- Job: the long side member at the foot of a welded machine frame on four castors. It ties the uprights, the cross members and the castors' pads together.
- Datum: its front end; distances run rearward.
- Cross members, each 60 wide and 40 high, butt on its inner side with their middles at 30, 425 and 695. They end 321 from the machine's centre plane.
- Uprights of 30 mm square tube stand on top at 45, 457 and 806.5, the first leaning forward by 20 degrees, the last flush with the rear end. Their outer faces are 381 from the centre plane.
- Castor pads, 80 long, are welded underneath, with their middles at 58 and 723.
- Load: half of a 440 kg machine, 2,160 N, taken at the middle between the castors.
- Dry indoor rooms.
- 300 a year.

The rail is a beam on two castor pads 665 mm apart, with the rest of the frame welded to it. I use S235 box section, 60 x 40 x 3, laid flat: 40 high to match the cross members, and 60 wide to fill the space from their ends to the uprights' outer faces.

The load at mid-span gives 2,160 x 665 / 4 = 359 N m. The section modulus is about 6,870 mm³, so the stress is 52 MPa. That leaves room for jolts while the machine is rolled.

The length is 821.5 mm, from the front face of the first cross member to the rear face of the last upright. Both ends are sawn square. There are no holes, since every neighbour is welded on, but for the plugs pressed into its ends; the saw is the only machine the piece needs before the welding jig. Powder coat follows on the finished frame.

CAD program (OpenSCAD, mm):

```openscad
// Base rail.

$fn = 96;

TUBE = 30;
BASE = [60, 40, 3];
REAR_Y = 1531.5;
MILL_Y = 915;
MOUNTS = [for (y = [-160, 235], x = [-298, 298]) [x, y]];

BASE_START = MILL_Y + MOUNTS[0][1] - BASE[0] / 2;
BASE_END = REAR_Y + TUBE / 2;
length = BASE_END - BASE_START;

w = BASE[0];
h = BASE[1];
t = BASE[2];

module rectangle_rounded(w, h, r) {
    offset(r = r)
        square([w - 2 * r, h - 2 * r], center = true);
}

module bar() {
    linear_extrude(height = length)
        difference() {
            rectangle_rounded(w, h, 1.5 * t);
            rectangle_rounded(w - 2 * t, h - 2 * t, t / 2);
        }
}

bar();
```
